- 400 a year, for the ends of a quadcopter's two landing skids.
- Each skid is a laminate tube, 10 mm outside and 8 mm bore, 190 mm long, lying level. Its cut ends are sharp.
- The tube's axis is to lie 9.5 mm above flat ground.
- A sleeve covers the tube's middle and ends 78 mm from each tip; inward of the tip the foot may use that length.
- The foot cushions touchdown, stops the aircraft sliding and covers the tube's end.
- Load: about 35 N down in a hard landing, 69 N if one foot touches alone.
- It must stay on in flight and in long grass, yet be replaceable by hand.
- Sun, ozone and 0 to 35 °C.

Grip, cushioning and weather resistance call for rubber, and EPDM stands sun and ozone well. The foot is compression moulded, with the bore formed by a pin.

The business end is a 19 mm ball, which puts the tube's axis at the required 9.5 mm and meets the ground the same way however the aircraft tilts. About 4.5 mm of rubber lies under the tube.

The bore is 9.4 mm, so the 10 mm tube stretches it by 0.6 mm and is held without glue. It is 21 mm deep, most of it in a neck behind the ball, which gives length for the grip. A widened mouth helps the tube in. The bore ends 3 mm past the ball's centre, leaving 6.5 mm of rubber over the middle of the tube's end and about 3.7 mm, at the nearest, over its sharp rim. The neck tapers toward its open end, so grass has little to catch on. A seam 0.6 mm wide stands 0.3 mm proud round the ball.

CAD program (build123d, mm):

```python
"""Foot. A ball on a neck; the skid enters from -z."""

from build123d import *

FOOT_D = 19
FOOT_NECK = 13.5
FOOT_L = 18
FOOT_FLOOR = 3
FOOT_GRIP = 0.6
FOOT_SEAM = 0.3
ROD_D = 10


def lathe_outline(points):
    """Half a section in the XZ plane, from (radius, height) corners."""
    with BuildSketch(Plane.XZ) as half:
        with BuildLine():
            Polyline(points, close=True)
        make_face()
    return half.sketch


bore, neck = (ROD_D - FOOT_GRIP) / 2, FOOT_NECK / 2
with BuildPart() as foot:
    Sphere(FOOT_D / 2)
    with Locations(Plane.XZ):
        Cylinder(FOOT_D / 2 + FOOT_SEAM, 2 * FOOT_SEAM)
    revolve(lathe_outline([(0, 0), (0, -FOOT_L), (neck - 0.5, -FOOT_L), (neck + 0.8, -FOOT_L / 2), (neck + 1.2, -FOOT_L / 2 + 0.5), (neck + 1.4, 0)]), Axis.Z)
    revolve(lathe_outline([(0, FOOT_FLOOR), (0, -FOOT_L), (bore + 0.5, -FOOT_L), (bore, 1 - FOOT_L), (bore, FOOT_FLOOR)]), Axis.Z, mode=Mode.SUBTRACT)

result = foot.part
```
